- Carries a robot's wrist in front of the elbow and three wrist motors behind it.
- Datum: the wrist shafts' line; x forward from the elbow, z up. The elbow axis is at z = 55.
- Elbow reducer on y = −140: body 300, flange 365, 24 M12 on 334. It runs in oil.
- Elbow motor on y = 140: pilot 180, four M12 on 215. Its pinion crosses to the reducer.
- Wrist on x = 538: spigot 124, twelve M12 on 160. Shafts with 82 mm pulleys pass through.
- Motors, 130 mm square, at z = 160, 0 and −160. A plate at x = −215 holds the upper two; the lowest bolts on at x = −203. Two belts behind these faces need guiding by hand.
- Cables and hoses: a conduit flange on four M8, 80 mm square, at x = 300, y = −122, z = 125; a hose holder on four M8, 60 × 50, on top at x = 5, z = 304; a hose guide on two M8 at x = 372, y = −132; two cable clips on one M8 each.
- Loads: 2,060 N at x = 1,330; 12 kN m at the elbow; 110 kN on either of two stops about 220 mm ahead of it.
- Heat, spray. 300 a year.

This is a long hollow box with gears, belts and shafts inside, and the shoulder lifts every kilogram of it. I cast it in aluminium A356 on sand cores and mill it from five sides.

The shell is 12 mm thick. It is about 475 mm high at the rear, for three motors 160 mm apart, 530 just behind the elbow and 245 at the wrist. Near the front the payload bends it with 2,060 N × 0.85 m = 1.75 kN m. On a section modulus of about 540 cm³ that is some 3 MPa, so strength does not set the wall there.

The front wall is 28 mm, which gives the M12 threads over two diameters. A closed boss round the elbow reducer keeps its oil out of the belt room, with a seal where the pinion passes. The lowest motor sits on a step in the rear wall. Fingers reach the belts through two 64 mm hatches in the side. A solid block on the flank, ahead of the elbow, backs both stops. The 12 mm shell alone would not hold its foot. A stop's 110 kN acts some 58 mm out from that wall, and its forward share of 94 kN rocks the block with 5.5 kN m. About a quarter of that would bend the wall along each long edge of the 190 mm foot: some 300 MPa, where A356-T6 yields at 200 at best. So the core leaves about 50 mm more metal behind the block, joined to the elbow's boss. The wall curves away behind the upper stop, and there the metal fills the gap outside it too. This root is 64 mm thick and 190 high. Its middle lies 80 mm in from the stop's force, so the 94 kN bends it with 7.5 kN m, which makes some 58 MPa. The straight pull adds 8, and the upper stop's height over the root's middle 23: about 90 in all, under half the yield. The root weighs some 1.6 kg and needs its own feeder in the mould. The wrist's pulleys pass it by 31 mm.

The part in build123d (millimetres):

```python
"""Forearm."""

import functools
import math
from bisect import bisect
from itertools import accumulate
from typing import NamedTuple
from build123d import *

ELBOW_DROP = 55
LIMITS = {"A1": (-185, 185), "A2": (-146, 0), "A3": (-119, 155), "A4": (-350, 350), "A5": (-125, 125), "A6": (-350, 350)}
OVERRUN = {"A1": 2, "A2": 1, "A3": 2, "A5": 2}  # degrees from a software limit to its buffer
STOCK = 4  # on cast faces that are machined
PLAY, WIDE_PLAY = 0.04, 0.12  # a spigot's clearance in its bore: close, and in a casting's large seats
WAYS = {"+X": (1, 0, 0), "-X": (-1, 0, 0), "+Y": (0, 1, 0), "-Y": (0, -1, 0), "+Z": (0, 0, 1), "-Z": (0, 0, -1)}
PITCH = {3: 0.5, 4: 0.7, 5: 0.8, 6: 1, 8: 1.25, 10: 1.5, 12: 1.75, 14: 1.5, 16: 2, 18: 1.5, 20: 2.5, 24: 3}  # M14 and M18 are fine port threads
POINT = 0.18


def facing(way, x=0, y=0, z=0):
    """The plane through a point that looks along one of the axes."""
    return Plane((x, y, z), x_dir=WAYS["+Y" if "X" in way else "+X"], z_dir=WAYS[way])


def polar(r, angle):
    return r * math.cos(math.radians(angle)), r * math.sin(math.radians(angle))


def ring(circle, count, start=0.0):
    return [polar(circle / 2, start + 360 * k / count) for k in range(count)]


def corners(w, h):
    return [(i * w / 2, j * h / 2) for i in (-1, 1) for j in (-1, 1)]


def pair(distance):
    return [(-distance / 2, 0), (distance / 2, 0)]


CENTRE = [(0, 0)]


class Seat(NamedTuple):
    """A round machined face on a plane, cleared to a height. A fit has a lead-in at that height; an island stays standing."""
    plane: Plane
    d: float
    height: float
    fit: bool = False
    island: float = 0
    lead: float = 0.8


class Flat(NamedTuple):
    """A rectangular machined face or pocket."""
    plane: Plane
    w: float
    h: float
    height: float
    corner: float = 0


class Holes(NamedTuple):
    """A pattern of holes under a plane: drilled, tapped or reamed."""
    plane: Plane
    points: list
    d: float
    depth: float
    kind: str = "drill"
    point: float = POINT


class Groove(NamedTuple):
    """A circlip's groove in a bore, from a plane upward."""
    plane: Plane
    d: float
    width: float


class Motor(NamedTuple):
    flange: float
    body: float
    length: float
    pilot: float
    circle: float
    screw: int
    shaft: float
    shaft_length: float
    key: tuple  # DIN 6885: width, height over the shaft
    ear: float = 16
    back: float = 60  # its two sockets from its rear
    slide: float = 0  # each way, in slotted screw holes
    plug: int = 23  # the thread of its power socket


class Reducer(NamedTuple):
    """From the seat of its flange at z = 0, the output toward +z. Bolt patterns are (circle, count, thread)."""
    body: float
    flange: float
    thick: float
    rear: float
    out: float
    carrier: float
    case_bolts: tuple
    out_bolts: tuple
    module: float = 0
    pin: float = 0
    throw: float = 0
    sink: float = 0  # of the output screws' heads, where they pass through the carrier
    dowels: tuple = ()  # diameter, length, circle, angles


def bolt_ring(bolts):
    return ring(bolts[0], bolts[1], 180 / bolts[1])


def spot_faces(holes, d, height, sink=0):
    return [Seat(Plane(holes.plane.location * Pos(u, v, -sink)), d, height) for u, v in holes.points]


def port(plane, thread, depth, passage=0, clear=14):
    """A spot-faced tapped port, with a passage drilled on into the room behind it."""
    return [Seat(plane, thread + 12, clear), Holes(plane, CENTRE, thread, depth, "tap")] + [Holes(plane, CENTRE, 10, passage)] * bool(passage)


MAIN_MOTOR = Motor(192, 176, 290, 180, 215, 12, 32, 58, (10, 3))
BELT_SET = 2.5  # how far the A4 and A5 motors slide each way to take their belts on and tension them
WRIST_MOTOR = Motor(130, 126, 240, 110, 145, 8, 20, 50, (6, 2.5), slide=BELT_SET)
ELBOW_RV = Reducer(300, 365, 25, -25, 105, 248, (334, 24, 12), (196, 18, 16), 2, 10, 2)
BUFFER_D, BUFFER_H = 56, 50  # at A3
PLUG_THREAD = 18
CONDUIT_SCREWS = corners(80, 80)
ELBOW_HORN = (191, 191 + BUFFER_D, -4, 66)  # x and z limits of the link arm's lug that meets the buffers at A3, the elbow; x is measured back from its axis
ELBOW_HORN_END = -156
A3_BUFFER_Y = ELBOW_HORN_END - BUFFER_D / 2
ARM_REAR, ARM_NOSE, ARM_WALL, ARM_END_WALL = -215, 538, 12, 24
ARM_ROWS = [(ARM_REAR - 10, -240, 236, 112, 5), (-110, -232, 300, 130, 3.4), (0, -190, 295, 135, 2.9), (100, -152, 250, 135, 2.6),
            (340, -126, 175, 128, 2.2), (480, -123, 134, 124, 2), (ARM_NOSE + 10, -122, 123, 122, 2)]  # x, bottom, top, half width, fullness
A3_SEAT = facing("-Y", 0, -140, ELBOW_DROP)
A3_MOTOR_SEAT = facing("+Y", 0, 140, ELBOW_DROP)
A3_POCKET = -54  # from the A3 seat
STOP_ROOT, STOP_ROOT_DEPTH = [(90, 160), (238, 140), (238, -50), (170, -50)], 68  # it ties the stops' block to the elbow's boss: outline and depth, from the A3 seat
A3_SEAL = facing("+Y", 0, -62, ELBOW_DROP)  # the seal goes in from the motor's side, against a shoulder
NOSE_SPIGOT, NOSE_BORE, NOSE_WALL = 124, 110, 28
NOSE_SCREWS = ring(160, 12, 15)
NOSE_DOWEL = [(100, 0)]
MOTOR_PITCH = 160
PLATE_SCREWS = [(u, v) for u, _ in pair(160) for v in (-170, -60, 55)]
A4_STEP, A4_STEP_Z = 12, -88  # the A4 motor sits on a step of the casting, one belt further in than the others
PLATE_DOWELS = pair(160)
TOP_PAD = facing("+Z", 5, 0, 304)
TOP_SCREWS = corners(60, 50)
ARM_CLAMP = facing("-Y", 300, -122, 125)
LEAD_CLIPS = [(facing("-Y", -100, -116, 250), 80), (facing("+Y", -80, 122, 225), 180)]  # seat and turn
SIDE_PAD = facing("-Y", 372, -132, 40)
SIDE_SCREWS = [(0, -30), (0, 40)]
ARM_BAND = (278, 18, 22, 3)  # the rib round the forearm: x on the axis, lean, width, height
HATCHES, HATCH_D = [facing("+Y", *p) for p in ((-140, 130, -110), (-150, 128, 160), (190, 136, 40))], 64  # fingers guide the belts on through the rear two


def rod(plane, d, z0, z1, d1=None):
    """A cylinder, or with d1 a cone, along a plane's normal."""
    return Solid.make_cone(d / 2, d1 / 2, z1 - z0, plane.offset(z0)) if d1 else Solid.make_cylinder(d / 2, z1 - z0, plane.offset(z0))


def block(x0, x1, y0, y1, z0, z1, radius=0):
    box = Solid.make_box(x1 - x0, y1 - y0, z1 - z0, Plane((x0, y0, z0)))
    return box.fillet(radius, box.edges()) if radius else box


def shape(points, radius=0):
    face = Face(Wire.make_polygon(points))
    return face.fillet_2d(radius, face.vertices()) if radius else face


def oblong(w, h, radius=0):
    return shape([(-w / 2, -h / 2), (w / 2, -h / 2), (w / 2, h / 2), (-w / 2, h / 2)], radius)


def spun(plane, points, radius=0):
    """A profile of (radius, height) revolved about a plane's normal, its corners rounded."""
    face = shape(points)
    if radius:
        face = face.fillet_2d(radius, [v for v in face.vertices() if v.X > 0])
    return plane.location * Solid.revolve(Rot(0, 0, 7) * (Plane.XZ * face), 360, Axis.Z)


def prism(plane, face, z0, z1):
    return Solid.extrude(plane.offset(z0) * face, plane.z_dir * (z1 - z0))


def pad(plane, w, h, z0, z1, radius=8, draft=3):
    """A cast pad, w by h at its top z1, that widens toward z0."""
    grow = 2 * abs(z1 - z0) * math.tan(math.radians(draft))
    outlines = [plane.offset(z) * oblong(a, b, radius).outer_wire()
                for z, a, b in ((z0, w + grow, h + grow), (z1, w, h))]
    return Solid.make_loft(outlines, ruled=True)


def section(x, y0, y1, z0, z1, above, below, mid, slope):
    """The outline across X, widest at height mid. Fullness above and below: 2 an ellipse, 6 nearly square. Both halves lean in by the draft."""
    y, half, edges = (y0 + y1) / 2, (y1 - y0) / 2, []
    for high, power in ((z1 - mid, above), (z0 - mid, below)):
        lean = slope * abs(high)
        turns = [k * math.pi / 400 for k in range(401)]
        rise = [abs(math.sin(t)) ** (2 / power) if 0 < k < 400 else 0 for k, t in enumerate(turns)]
        fine = [(y + (half - lean * r) * math.copysign(abs(math.cos(t)) ** (2 / power), math.cos(t)), mid + high * r) for t, r in zip(turns, rise)]
        run = [0, *accumulate(math.dist(a, b) for a, b in zip(fine, fine[1:]))]
        spots = [(bisect(run, s := run[-1] * k / 12) - 1, s) for k in range(1, 12)]
        points = [fine[0], *([a + (b - a) * (s - run[i]) / (run[i + 1] - run[i]) for a, b in zip(fine[i], fine[i + 1])] for i, s in spots), fine[-1]]
        ways = [Vector(0, -lean, way * high).normalized() * (run[-1] / 12) for way in (1, -1)]
        edges.append(Edge.make_spline([Vector(x, *p) for p in points], ways, parameters=list(range(13)), scale=False))
    return Wire(edges)


def hull(rows, at=Plane.XY, wall=0, draft=1.5, count=14):
    """A smooth solid along X through rows (x, y0, y1, z0, z1, fullness above, fullness below, mid); with a wall, the room inside it."""
    rows = [(x, y0 + wall, y1 - wall, z0 + wall, z1 - wall, *rest) for x, y0, y1, z0, z1, *rest in rows]
    steps = [b[0] - a[0] for a, b in zip(rows, rows[1:])]
    rates = [[(v - u) / h for u, v in zip(a, b)] for a, b, h in zip(rows, rows[1:], steps)]
    slopes = [rates[0], *([2 * p * q / (p + q) if p * q > 0 else 0 for p, q in zip(a, b)] for a, b in zip(rates, rates[1:])), rates[-1]]
    outlines = []
    for i in range(count):
        s, k = i * sum(steps) / (count - 1), 0
        while k < len(steps) - 1 and s > steps[k]:
            s, k = s - steps[k], k + 1
        t, h = s / steps[k], steps[k]
        row = [(1 + 2 * t) * (1 - t) ** 2 * a + t * (1 - t) ** 2 * h * p + t * t * (3 - 2 * t) * b + t * t * (t - 1) * h * q
               for a, b, p, q in zip(rows[k], rows[k + 1], slopes[k], slopes[k + 1])]
        outlines.append(at * section(*row, math.tan(math.radians(draft))))
    return Solid.make_loft(outlines)


def pilot(holes):
    """The drill under a pattern, and the depth of its full diameter."""
    if holes.kind == "tap":
        return round(holes.d - PITCH[holes.d] + 0.01, 1), holes.depth + 3 * PITCH[holes.d]
    return (holes.d - 0.2, holes.depth + (holes.point == POINT)) if holes.kind == "ream" else (holes.d, holes.depth)  # the drill goes 1 mm deeper than the reamer


def cut(*solids):
    add(list(solids), mode=Mode.SUBTRACT)


def machine(features):
    """Cuts seats, flats, grooves and holes from the piece that is being built."""
    drills = []
    for f in features:
        if isinstance(f, Flat):
            cut(prism(f.plane, oblong(f.w, f.h, f.corner), 0, f.height))
        elif isinstance(f, Groove):
            cut(rod(f.plane, f.d, 0, f.width))
        elif isinstance(f, Seat):
            wall = [(f.d / 2, f.height - f.lead), (f.d / 2 + f.lead + 0.2, f.height + 0.2)] if f.fit and f.lead else [(f.d / 2, f.height)]
            cut(spun(f.plane, [(f.island / 2, 0), (f.d / 2, 0), *wall, (f.island / 2, wall[-1][1])]))
        else:
            d, depth = pilot(f)
            sized = [(f.d / 2, -f.depth), (d / 2, -f.depth)] if f.kind != "drill" else []
            hole = spun(Plane.XY, [(0, 1), (f.d / 2, 1), *sized, (d / 2, -depth), (0, -depth - f.point * d)])
            drills += [f.plane.location * Pos(u, v) * hole for u, v in f.points]
    if drills:
        cut(*drills)


SIDEWAYS = Plane((0, 0, 0), x_dir=(1, 0, 0), z_dir=(0, -1, 0))
ARM_HULL = [(x, low, high, -half, half, n, n, 0) for x, low, high, half, n in ARM_ROWS]
ARM_BACK, ARM_FRONT = facing("-X", ARM_REAR), facing("+X", ARM_NOSE)
A4_MOTOR_SEAT = Plane(ARM_BACK.location * Pos(0, MOTOR_PITCH, -A4_STEP))
A3_BUFFERS = [Plane(Pos(0, 0, ELBOW_DROP) * Rot(0, -limit - way * OVERRUN["A3"], 0) * facing("+Z" if way > 0 else "-Z", -sum(ELBOW_HORN[:2]) / 2, A3_BUFFER_Y, side - way * BUFFER_H).location)
              for limit, way, side in zip(LIMITS["A3"], (-1, 1), ELBOW_HORN[:1:-1])]
ARM_PLUG = facing("+Z", 0, -98, ELBOW_DROP + 186)
ARM_PLUG_BOSS_D = 46  # inside, it carries the wall round the plug's spot face
ARM_CUTS = [
    Seat(A3_SEAT, ELBOW_RV.flange + 9, 70), Seat(A3_SEAT.offset(-28), ELBOW_RV.body, 28, True), Holes(A3_SEAT, bolt_ring(ELBOW_RV.case_bolts), 12, 28, "tap"),
    Seat(A3_SEAT.offset(A3_POCKET - 26), 40, 32), Seat(A3_SEAL.offset(10), 60, 8), Seat(A3_SEAL, 47, 10, True),
    Seat(A3_MOTOR_SEAT, 280, 10), Seat(A3_MOTOR_SEAT.offset(-6), MAIN_MOTOR.pilot + WIDE_PLAY - PLAY, 6, True), Holes(A3_MOTOR_SEAT, ring(MAIN_MOTOR.circle, 4, 45), 12, 27, "tap"),
    Flat(ARM_BACK, 290, 560, 14), Holes(ARM_BACK, PLATE_SCREWS, 8, 20, "tap"), Holes(ARM_BACK, PLATE_DOWELS, 8, 14, "ream"),
    Flat(facing("-X", ARM_REAR + A4_STEP, 0, A4_STEP_Z - 100), 290, 200, 20), Seat(A4_MOTOR_SEAT.offset(-5), WRIST_MOTOR.pilot + 2 * BELT_SET, 5, True),
    Holes(A4_MOTOR_SEAT, ring(WRIST_MOTOR.circle, 4, 45), 8, 16, "tap"),
    Seat(ARM_FRONT, 280, 14), Seat(ARM_FRONT.offset(-6), NOSE_SPIGOT, 6, True), Holes(ARM_FRONT, NOSE_SCREWS, 12, NOSE_WALL + 4, "tap"), Holes(ARM_FRONT, NOSE_DOWEL, 10, 12, "ream"),
    Flat(TOP_PAD, 150, 150, 10), Holes(TOP_PAD, TOP_SCREWS, 8, 18, "tap"),
    *spot_faces(Holes(ARM_CLAMP, CONDUIT_SCREWS, 8, 0), 26, 14), Holes(ARM_CLAMP, CONDUIT_SCREWS, 8, 17, "tap"),
    *[f for seat, _ in LEAD_CLIPS for f in (Seat(seat, 34, 8), Holes(seat, CENTRE, 8, 19, "tap"))],
    *[Holes(p, CENTRE, 10, 24, "tap") for p in A3_BUFFERS], *port(ARM_PLUG, PLUG_THREAD, 15, 44, 40),
    *[f for p in HATCHES for f in (Seat(p, HATCH_D + 26, 8), Seat(p.offset(-36), HATCH_D, 36, True))], Holes(SIDE_PAD, SIDE_SCREWS, 8, 20, "tap")]


def elbow_bosses():
    return [spun(A3_SEAT, [(0, STOCK), (185, STOCK), (187.5, -70), (42, -70), (36, -91), (0, -91)]), rod(A3_MOTOR_SEAT, 262, -38, STOCK, 256)]


@functools.cache
def forearm_body():
    with BuildPart() as body:
        add(hull(ARM_HULL, SIDEWAYS))
        ends = [(ARM_REAR - 5, 0), (ARM_REAR - 1, 200), (ARM_NOSE + 1, 200), (ARM_NOSE + 5, 0), (ARM_NOSE + 1, -200), (ARM_REAR - 1, -200)]
        add(prism(Plane.XY, shape(ends), -400, 400), mode=Mode.INTERSECT)  # draft on both ends
        loft([facing("-Y", ARM_REAR + A4_STEP - 50 - stock, y, A4_STEP_Z - 100 - stock) * oblong(100, 200) for y, stock in ((-200, 1), (0, 5), (200, 1))], ruled=True, mode=Mode.SUBTRACT)
        x, lean, width, height = ARM_BAND
        band = [Pos(x, y, 0) * Rot(0, -lean, 0) * (SIDEWAYS * oblong(w, 700)).outer_wire() for y, w in ((-150, width), (0, width + 8), (150, width))]
        add(Solid.make_loft(band, ruled=True) & hull(ARM_HULL, SIDEWAYS, -height))
        add(rod(A3_SEAT, 382, -135, STOCK, 372))
        add(rod(A3_MOTOR_SEAT, 276, -100, STOCK, 258))
        add(pad(TOP_PAD, 90, 80, -46, STOCK))
        for u, v in CONDUIT_SCREWS:
            add(rod(Plane(ARM_CLAMP.location * Pos(u, v)), 36, -110, 3, 24))
        add([rod(seat, 40, -60, 3, 28) for seat, _ in LEAD_CLIPS])
        add(pad(Plane(LEAD_CLIPS[0][0].location * Rot(0, 0, 27) * Pos(0, -22)), 10, 44, -30, -2, 4))  # the rib from the clip's boss to the elbow's
        # The block between the two elbow buffers, square behind each seat, and set back beside the conduit's flange
        seats = [[A3_SEAT.to_local_coords(seat.from_local_coords((u * BUFFER_D / 2, 0, z))) for u, z in ((1, 0), (-1, 0), (-1, -24))] for seat in A3_BUFFERS]
        upper, lower = ([(p.X, p.Y) for p in points] for points in seats)
        add(prism(A3_SEAT, shape([*upper, (242, 8), *lower[::-1]]), -130, A3_SEAT.origin.Y - A3_BUFFER_Y + BUFFER_D / 2))
        add(prism(A3_SEAT, shape(STOP_ROOT), -120, -STOCK))  # the block's root fills the gap to the elbow's boss, under the buffers
        add(pad(SIDE_PAD, 26, 110, -44, 0, 10))
        add([rod(p, HATCH_D + 24, -40, STOCK, HATCH_D + 18) for p in HATCHES])
    return body.part


@functools.cache
def forearm_room():
    with BuildPart() as room:
        add(hull(ARM_HULL, SIDEWAYS, ARM_WALL))
        add(block(ARM_REAR + ARM_END_WALL + 4, ARM_NOSE - NOSE_WALL, -200, 200, -400, 400), mode=Mode.INTERSECT)
        cut(block(ARM_REAR, ARM_REAR + A4_STEP + ARM_END_WALL, -200, 200, -400, A4_STEP_Z + 24))
        for boss in (*elbow_bosses(), pad(TOP_PAD, 86, 76, -30, 0), rod(ARM_PLUG, ARM_PLUG_BOSS_D, -10, 40), *[rod(seat, 22, -30, 0, 26) for seat, _ in LEAD_CLIPS],
                     *[rod(Plane(ARM_CLAMP.location * Pos(*p)), 20, -30, 0) for p in CONDUIT_SCREWS[::2]], prism(A3_SEAT, shape(STOP_ROOT), -STOP_ROOT_DEPTH, 0)):
            cut(boss)
        with BuildSketch(ARM_BACK.offset(70)):  # the windows for belts, shafts and pulleys
            with Locations((0, -MOTOR_PITCH / 2)):
                RectangleRounded(120, MOTOR_PITCH + 100, 50)
            with Locations((0, MOTOR_PITCH)):
                Circle(45)
        extrude(amount=-110)
        add(rod(ARM_FRONT, NOSE_BORE, -40, 40))
        add(rod(A3_MOTOR_SEAT, 164, -60, 30))
        add([rod(p, HATCH_D - 2 * STOCK, -50, 30) for p in HATCHES])
        add(spun(A3_SEAT, [(0, A3_POCKET), (138, A3_POCKET), (146, A3_POCKET + 8), (146, STOCK), (143, 50), (0, 50)]))
        add(rod(A3_SEAT, 28, -90, 0))
    return room.part


with BuildPart() as forearm:
    add(forearm_body())
    cut(forearm_room())
    machine(ARM_CUTS)

result = forearm.part
```
